- Closes the mouth of the dirty-water tank in a floor scrubber; cleaners look in at every emptying and open it by hand.
- Datum: the middle of the mouth, which is 112 × 250 mm.
- The flat rim round it measures 156 × 316 with 22 mm corners. It has four M5 threaded inserts at 50 and 146 mm from the middle.
- A debris basket hangs in the mouth by ears that stand 3 mm above the rim and reach 10 past the mouth; the gasket leaves 11 free there.
- A foam gasket, 6 mm thick, lies between rim and cover and is to be squeezed to 4.
- Suction inside: 12 kPa at most.
- Dirty water, detergent, room temperature.
- 400 needed yearly.

Cleaners should see the level and the basket without taking the cover off, so it is clear acrylic. A flat sheet does the job: cut by laser to the rim's own 156 × 316 outline, with 22 mm corners, and no tool to buy.

Suction sets the thickness. Inside the gasket, about 134 × 272 mm, 12 kPa presses with 437 N. At 8 mm the sheet sags about 0.3 mm and sees 2 MPa, which is low enough for acrylic under a load that lasts all shift. At 4 mm it would sag over 2 mm and see 8 MPa.

Four 5.5 mm holes are drilled over the inserts, so hand knobs can hold it down. The laser leaves stress in the edges, and detergent crazes stressed acrylic, so the cut and drilled sheet is annealed at about 80 °C and cooled slowly. The underside stays flat. With the gasket squeezed to 4 mm, the basket's 3 mm ears keep 1 mm of air, or 0.7 mm where they cross the mouth and suction bows the sheet toward them, and the cover bears on foam only.

The model, in FreeCAD:

```python
"""Tank cover. The middle of the mouth lies at x = 15, y = 0, with x along its short side; the underside is at z = 0."""

import FreeCAD as App
import Part
from FreeCAD import Vector

MOUTH_X = 15
COVER = (156, 316, 22)
COVER_T = 8
COVER_SCREWS = [(MOUTH_X + x, y) for x in (-50, 50) for y in (-146, 146)]

width, length, radius = COVER
cover = Part.makeBox(width, length, COVER_T, Vector(MOUTH_X - width / 2, -length / 2, 0))
corners = [e for e in cover.Edges if abs(e.BoundBox.ZLength - COVER_T) < 0.01]
cover = cover.makeFillet(radius, corners)

screws = [Part.makeCylinder(2.75, COVER_T + 2, Vector(x, y, -1)) for x, y in COVER_SCREWS]
cover = cover.cut(screws)

result = cover
Part.show(result)
```
